We need the side wall of a mandolin body, 1,000 a year. It joins the back to the top, whose glue faces are 36 mm apart.

The wall and the back follow this outer line; the top stops 1.5 mm inside it, and a binding on the wall's edge fills the step. From the middle of the tail, each half runs 10 mm straight, then in tangent arcs: left R85 through 21°, R135 through 104° and R200 through 13°; right R160 through 27°; left R35 through 31°. It ends 19.2 mm from the centre line and 319.6 mm from the tail, where the neck's block closes the gap. Blocks and linings are cut afterwards to fit inside.

At the tail, wood screws pass through into a block. Measured from the centre line and the back's glue face, 2.5 mm screws sit at (±7.5, 12) and (0, 30), and a 3 mm one at (0, 20).

The top passes 250 N of bridge load down into the wall.

The wall has to follow a curved line closely and carry little. Half the outline is 426 mm long, and the top lies on the inner 0.5 mm of the edge. Even without the linings, 250 N spread over 852 × 0.5 mm is only 0.6 MPa.

I make it as one maple strip, 36 × 2 mm, bent hot over a form. Routing the shape from solid would waste most of a board and leave short grain at the bends, while a bent strip keeps its grain along the curve. The tightest bend is R35. At 2 mm thick the surface stretches or shortens by about 1 / 34 = 3% there; 3 mm would make it 4.5%. Hot maple shortens that far, but stretches only 1 to 2% before it cracks, so a thin steel strap backs the outside of the strip while it is bent. The linings added inside give the plates their glue width, so the strip itself can stay thin.

The strip stays open at the neck, where the block joins its ends. The tail holes are 2.9 and 3.4 mm, 0.4 over their screws. The threads then bite only in the block and pull the wall against it.

The model, in CadQuery:

```python
"""Rim."""

import math

import cadquery as cq

TAIL_LEGS = [10, (85, 10)]
BOUT_LEGS = [(85, 11), (135, 104), (200, 13), (160, -19)]
NOSE_LEGS = [(160, -8), (35, 31)]
OUTLINE = TAIL_LEGS + BOUT_LEGS + NOSE_LEGS
RIM_T = 2
RIM_H = 36
TAIL_SCREWS, PIN_AT = [(-7.5, 12), (7.5, 12), (0, 30)], (0, 20)
TAIL_SCREW = (2.5, 14, 4.7, 1.7)
PIN_SCREW = (3, 20, 6, 1.5)
TAIL_HOLES = [(at, TAIL_SCREW[0]) for at in TAIL_SCREWS] + [(PIN_AT, PIN_SCREW[0])]
WOOD_PLAY = 0.4


def run(legs, inset=0):
    """The points of a chain of legs, moved by inset to its left: the start,
    then the end of each straight leg and the middle and end of each arc."""
    x, y, heading = 0, inset, 0
    points = [(x, y)]
    for leg in legs:
        if isinstance(leg, tuple):
            radius, angle = leg
            r = math.copysign(radius, angle) - inset
            cx = x - r * math.sin(heading)
            cy = y + r * math.cos(heading)
            for turn in (angle / 2, angle):
                h = heading + math.radians(turn)
                x, y = cx + r * math.sin(h), cy - r * math.cos(h)
                points.append((x, y))
            heading = h
        else:
            x, y = x + leg * math.cos(heading), y + leg * math.sin(heading)
            points.append((x, y))
    return points


outer, inner = run(OUTLINE), run(OUTLINE, RIM_T)

# One half: out along the outer face, back along the inner one
half = cq.Workplane("XY").moveTo(*outer[0]).lineTo(*outer[1])
for mid, end in zip(outer[2::2], outer[3::2]):
    half = half.threePointArc(mid, end)
half = half.lineTo(*inner[-1])
for mid, end in zip(inner[-2:1:-2], inner[-3:0:-2]):
    half = half.threePointArc(mid, end)
half = half.lineTo(*inner[0]).close().extrude(RIM_H)

rim = half.mirror("YZ", union=True)

for at, d in TAIL_HOLES:
    rim = (
        rim.copyWorkplane(cq.Workplane("XZ"))
        .pushPoints([at])
        .hole(d + WOOD_PLAY, 2 * RIM_T)
    )

result = rim
```
